Top skin of a flying wing, 6 mm high on a 38 mm stack; 20 a year. Positions x/y in mm from the nose, mirrored.

Leading edge: swept 32°, half ellipse 32 deep, to y 615.5. Hinge: from x 388, swept 20°. End at half chord; within y 62 run to the rear edge, 358/25 sloping towards 388/165.

- Equipment opening: 77/70, 98/85, 122/85, 131/76, 160/76, 204/32, 272/32, continuing over a clamp plate 46 x 48 centred at x 304.
- Hatch 0.2 above the skin, on pairs of 8 x 2 magnets at 142/85, 190/66, 262/42.
- Servo at heights 26–38, output outboard, parallel to the hinge; from 351/361 case 17 ahead, 6 aft, 17 inboard, 7 outboard; ears 32 overall, 0–2.5 outboard; 14 mm arm, 14.5 outboard, swings ±45°.
- Its lead, 3 x 1 on edge, runs to the opening, swept 30°, through plugs 28 x 4 x 10.5 at 205/129.
- Dowels, 5 mm, enter 3 mm from below: 420/560.

Of the blind cuts, only the dowels' holes open downwards. They are cut first, 3.5 mm deep, so that the skin stays whole above them. The rest is routed from above, in 6 mm extruded polystyrene.

Each magnet seat takes both magnets of a pair. Two of 2 mm, less the hatch's 0.2 mm gap, make it 3.8 mm deep, with 2.2 mm of foam left below. A 1 mm chamfer guides the hatch's magnet in as it closes.

The servo lead stands on edge in a slit 1.5 mm wide and 5 mm deep, which leaves 1 mm of the sheet uncut below it. The plug pair and the servo need more depth, so their pockets go right through. The servo's has 0.5 mm of play and a 21 mm wide well for the arm.

The part in CadQuery (millimetres):

```python
"""Layer 6."""

from math import cos, radians, sin, tan
import cadquery as cq

RIGHT, LEFT = 1, -1
SIDES = (RIGHT, LEFT)
SPAN = 1245
SHEET = {1: 6, 2: 6, 3: 7, 4: 7, 5: 6, 6: 6}  # the layers' thicknesses, from the belly up
STEP = {1: 0.5, 2: 0.75, 5: 0.75, 6: 0.5}  # part of the chord at which a layer ends
NOSE_SWEEP, HINGE_SWEEP = 32, 20
ROOT_CHORD = 388  # nose to where the two hinge lines meet
NOSE_ROUND = 32  # depth of the leading edge's half ellipse
REAR, MOUNT_W = 358, 50  # the flat for the motor bracket
TONGUE_W = 124  # layers 1, 2, 5 and 6 run aft as a tongue
NOTCH_X, NOTCH_Y, ELEVON_Y = 388, 165, 172  # the propeller's notch: its front corner, and its side at the hinge
CORNER = 3.5  # inside corners of the routed outlines
SMALL_CORNER = 1.6  # inside corners of the small pockets
DOWEL_L = 32
DOWEL_HOLE = 5.1
DOWEL_SINK = 3
DOWELS = [(420, side * 560) for side in SIDES]
FIN_T, FIN_H = 7, 120
BAY = ((77, 70), (98, 85), (122, 85), (131, 76), (160, 76), (204, 32), (272, 32))  # the right half, from the front; widest for fingers at the battery's ends
BAY_CORNER = 6
HATCH_RISE = 0.2
MAGNET_T = 2
MAGNET_SEAT = 8.2
LEAD_IN = 1  # at the magnets' seats
MAGNETS = [(x, side * y) for x, y in ((142, 85), (190, 66), (262, 42)) for side in SIDES]
HINGE_GAP = 1.6
ROD_S = 158
SERVO_U = -159
SERVO_L = 23
SERVO_AXIS = 6
SERVO_UP, SERVO_DOWN = 7, 17  # case above and below the ears
EARS_L = 32
EARS_T = 2.5
COLLAR_H = 4
ARM_T = 1.5
ARM_HUB_H = 3.7
SERVO_LEAD_X = 14  # the lead leaves the case's floor this far ahead of the output
SERVO_PLAY, WELL_W, WELL_END = 0.5, 21, 18  # the pocket, and the well in which the arm swings
SLIT_SWEEP, SLIT_W, SLIT_DEPTH, SLIT_END_Y = 30, 1.5, 5, 58
JOINER_Y = 129
JOINER_L = 33
JOINER_W = 4.6
CLAMP_X, CLAMP_L, CLAMP_W, CLAMP_CORNER, CLAMP_PLAY = 304, 46, 48, 4, 0.5
TIP = SPAN / 2 - FIN_T
STACK = sum(SHEET.values())
MID = FIN_H / 2
UNDER = {n: MID - STACK / 2 + sum(SHEET[k] for k in range(1, n)) for n in SHEET}  # height of each layer's underside
ARM_Z = SERVO_UP + COLLAR_H + 0.5 + ARM_HUB_H - ARM_T / 2  # the arm's middle plane, on the servo
MAGNET_SINK = 2 * MAGNET_T - HATCH_RISE  # a seat takes the wing's magnet and the hatch's
DOWEL_Z = UNDER[2] - DOWEL_SINK
DOWEL_RISE = DOWEL_Z + DOWEL_L + 0.5 - UNDER[6]  # depth of its hole in layer 6


def leading_x(y):
    return abs(y) * tan(radians(NOSE_SWEEP))


def hinge_x(y):
    return ROOT_CHORD + abs(y) * tan(radians(HINGE_SWEEP))


def step_x(y, layer):
    return leading_x(y) + STEP[layer] * (hinge_x(y) - leading_x(y))


def rear_x(y):
    return REAR + (NOTCH_X - REAR) * (abs(y) - MOUNT_W / 2) / (NOTCH_Y - MOUNT_W / 2)


def hinge_frame(side):
    """On the hinge at the elevon's root: x aft and square to the hinge, y along it."""
    root = cq.Location((hinge_x(ELEVON_Y), side * ELEVON_Y, 0), (0, 0, 1), -side * HINGE_SWEEP)
    return root * cq.Location((HINGE_GAP / 2, 0, 0))


def spot(side, u, s):
    return (hinge_frame(side) * cq.Location((u, side * s, 0))).toTuple()[0][:2]


def slit_spot(side, y):
    """The point of the servo lead's slit that lies y from the centreline."""
    x0, y0 = spot(RIGHT, SERVO_U - SERVO_LEAD_X, ROD_S - ARM_Z - SERVO_DOWN)
    return x0 + (y - y0) * tan(radians(SLIT_SWEEP)), side * y


def both_halves(half):
    return [*half, *[(x, -y, *r) for x, y, *r in reversed(half) if y]]


def prism(points):
    """A polygon as thick as the layer; a corner (x, y, r) is rounded."""
    body = cq.Workplane("XY").polyline([p[:2] for p in points]).close().extrude(SHEET[6])
    for x, y, *radius in points:
        if radius:
            body = body.edges(cq.selectors.NearestToPointSelector((x, y, SHEET[6] / 2))).fillet(radius[0])
    return body


def layer_blank(ahead=0):
    """The layer's outline, with its leading edge moved ahead by that much."""
    tongue = TONGUE_W / 2
    half = [(-ahead, 0), (leading_x(TIP) - ahead, TIP),
            (step_x(TIP, 6), TIP), (step_x(tongue, 6), tongue, CORNER),
            (rear_x(tongue), tongue), (REAR, MOUNT_W / 2, CORNER)]
    return prism(both_halves(half))


def bay():
    """The bay, with the room over the clamp plate."""
    y = CLAMP_W / 2 + CLAMP_PLAY
    half = [(*p, BAY_CORNER) for p in BAY[:-1]]
    half += [(*BAY[-1], CORNER), (BAY[-1][0], y, CORNER), (CLAMP_X + CLAMP_L / 2 + CLAMP_PLAY, y, CLAMP_CORNER)]
    return prism(both_halves(half))


def servo_pocket(side):
    """The servo lies on its side with its output aft and outboard: case, ears and the arm's well."""
    front, back = SERVO_AXIS - SERVO_L - SERVO_PLAY, SERVO_AXIS + SERVO_PLAY
    ear = (EARS_L - SERVO_L) / 2 + SERVO_PLAY
    low, ear_low, ear_high, high = -SERVO_DOWN - SERVO_PLAY, -SERVO_PLAY, EARS_T + SERVO_PLAY, SERVO_UP + SERVO_PLAY
    r = SMALL_CORNER
    corners = [(front, low, r), (back, low, r), (back, ear_low), (back + ear, ear_low, r), (back + ear, ear_high, r), (back, ear_high),
               (back, high), (WELL_W / 2, high, r), (WELL_W / 2, WELL_END, r), (-WELL_W / 2, WELL_END, r), (-WELL_W / 2, high),
               (front, high, r), (front, ear_high), (front - ear, ear_high, r), (front - ear, ear_low, r), (front, ear_low)]
    return prism([(*spot(side, SERVO_U + u, ROD_S - ARM_Z + z), *radius) for u, z, *radius in corners])


def slit_frame(side, y):
    """On the slit: x points along it toward the servo."""
    return cq.Plane(cq.Location((*slit_spot(side, y), 0), (0, 0, 1), side * (90 - SLIT_SWEEP)))


def nose_cutter(side):
    """What lies ahead of the rounded leading edge."""
    sweep = radians(side * NOSE_SWEEP)
    plane = cq.Plane((0, 0, MID - UNDER[6]), (cos(sweep), -sin(sweep), 0), (sin(sweep), cos(sweep), 0))
    core = cq.Workplane(plane).center(NOSE_ROUND, 0).ellipse(NOSE_ROUND, STACK / 2).extrude(SPAN, both=True)
    return cq.Workplane(plane).rect(2 * NOSE_ROUND, 2 * STACK).extrude(SPAN, both=True).cut(core)


def joiner_pocket(side):
    return (
        cq.Workplane(slit_frame(side, JOINER_Y))
        .rect(JOINER_L, JOINER_W)
        .extrude(SHEET[6])
        .edges("|Z")
        .fillet(SMALL_CORNER)
    )


def slit(side):
    """From inside the bay to inside the servo's pocket."""
    start, end = SLIT_END_Y, spot(RIGHT, SERVO_U - SERVO_LEAD_X, ROD_S - ARM_Z - SERVO_DOWN + 2)[1]
    length = (end - start) / cos(radians(SLIT_SWEEP))
    return (
        cq.Workplane(slit_frame(side, (start + end) / 2))
        .workplane(offset=SHEET[6] - SLIT_DEPTH)
        .slot2D(length + SLIT_W, SLIT_W)
        .extrude(SLIT_DEPTH)
    )


layer = layer_blank(ahead=5)
for side in SIDES:
    layer = layer.cut(nose_cutter(side))
layer = layer.cut(cq.Workplane("XY").pushPoints(DOWELS).circle(DOWEL_HOLE / 2).extrude(DOWEL_RISE))
layer = layer.cut(bay())
for side in SIDES:
    layer = layer.cut(servo_pocket(side)).cut(slit(side)).cut(joiner_pocket(side))

layer = (
    layer.faces(">Z")
    .workplane(origin=(0, 0, 0))
    .pushPoints(MAGNETS)
    .hole(MAGNET_SEAT, MAGNET_SINK)
)
layer = (
    layer.faces(">Z")
    .edges("%CIRCLE")
    .filter(lambda e: abs(e.radius() - MAGNET_SEAT / 2) < 0.01)
    .chamfer(LEAD_IN)
)

result = layer
```
